A small outrunner motor that drives a quadcopter's propeller needs its spindle, 4,000 a year. Take the lower bearing's underside as zero, with up positive. The bearings have 4 mm bores and lie at 0 to 2.5 mm and 27.5 to 30 mm. A wave washer, 5.7 mm outside and 0.3 mm high when fitted, rests on the upper one. Below the lower one come a spacer 1.5 mm long and a DIN 6799 clip for a 3.2 mm groove. The rotor's cap, bored 2.97 mm, is pressed on from 31.5 to 34.4 mm. A propeller adapter, bored 3.02 mm, follows up to 39.7 mm, with an M2 grub screw at 36.5 mm. Torque peaks at 0.15 N m and lift at 10 N. The magnets run 0.18 mm from the stator and pull any offset further.

Stiffness matters more than strength here, because bending closes the 0.18 mm magnet gap. The shaft therefore fills the bearings' 4 mm bores, which makes it 3.2 times as stiff as a 3 mm one. Above the bearings it drops to 3 mm for cap and adapter, where 0.15 N m gives only 28 MPa of shear.

A collar 5.4 mm across, from 30.3 to 31.5 mm, does two jobs. The cap is pressed home against its top, and its underside loads the wave washer. It clears the upper bearing's outer ring. The clip groove is 0.65 mm wide for a 0.6 mm clip, and lift passes through clip and spacer into the lower bearing.

A flat 2.5 mm wide and 0.3 mm deep takes the grub screw, and its ends keep the adapter from creeping off. The shaft is turned in 420 stainless while soft, then hardened, and both journals are ground.

The model, in FreeCAD:

```python
"""Motor shaft. Its z = 0 lies 5.2 mm above the lower bearing's underside."""

import FreeCAD as App
import Part
from FreeCAD import Vector

WELL_H = 5.5
BASE_Z = -WELL_H
TUBE_H = 24.8
BEARING_BORE = 4
BEARING_W = 2.5
LEAD_IN = 0.3
BEARING_ZS = (BASE_Z + LEAD_IN, TUBE_H - BEARING_W)
RING_TOP = 26.3
SPACER_H = 1.5
WAVE_FITTED = 0.3
COLLAR_D, COLLAR_Z = 5.4, TUBE_H + WAVE_FITTED  # the bell cap is pressed home against it
CLIP_GROOVE = 3.2
CLIP_T = 0.6
CLIP_PLAY = 0.05
CLIP_Z = BEARING_ZS[0] - SPACER_H - CLIP_T
JOURNAL_D, SHAFT_D = BEARING_BORE, 3  # under and over the collar
SHAFT_FROM, SHAFT_TO, SHAFT_CENTRE = BASE_Z - 3, 33.8, 1.2
GRUB_Z = 31.3
FLAT_W = 2.5
FLAT_DEPTH = 0.3


def turned(points):
    """A solid of revolution about z from its half section (radius, z)."""
    outline = Part.makePolygon([Vector(x, 0, z) for x, z in (*points, points[0])])
    return Part.Face(outline).revolve(Vector(0, 0, 0), Vector(0, 0, 1), 360)


r, journal, groove = SHAFT_D / 2, JOURNAL_D / 2, CLIP_GROOVE / 2
shaft = turned(((0, SHAFT_FROM + SHAFT_CENTRE / 2), (SHAFT_CENTRE / 2, SHAFT_FROM), (journal - LEAD_IN, SHAFT_FROM), (journal, SHAFT_FROM + LEAD_IN),
                (journal, CLIP_Z), (groove, CLIP_Z), (groove, CLIP_Z + CLIP_T + CLIP_PLAY), (journal, CLIP_Z + CLIP_T + CLIP_PLAY),
                (journal, COLLAR_Z), (COLLAR_D / 2, COLLAR_Z), (COLLAR_D / 2, RING_TOP), (r, RING_TOP),
                (r, SHAFT_TO - LEAD_IN), (r - LEAD_IN, SHAFT_TO), (0, SHAFT_TO)))
flat = Part.makeBox(SHAFT_D, 2 * FLAT_DEPTH, FLAT_W, Vector(-r, r - FLAT_DEPTH, GRUB_Z - FLAT_W / 2))
shaft = shaft.cut(flat)

result = shaft
Part.show(result)
```
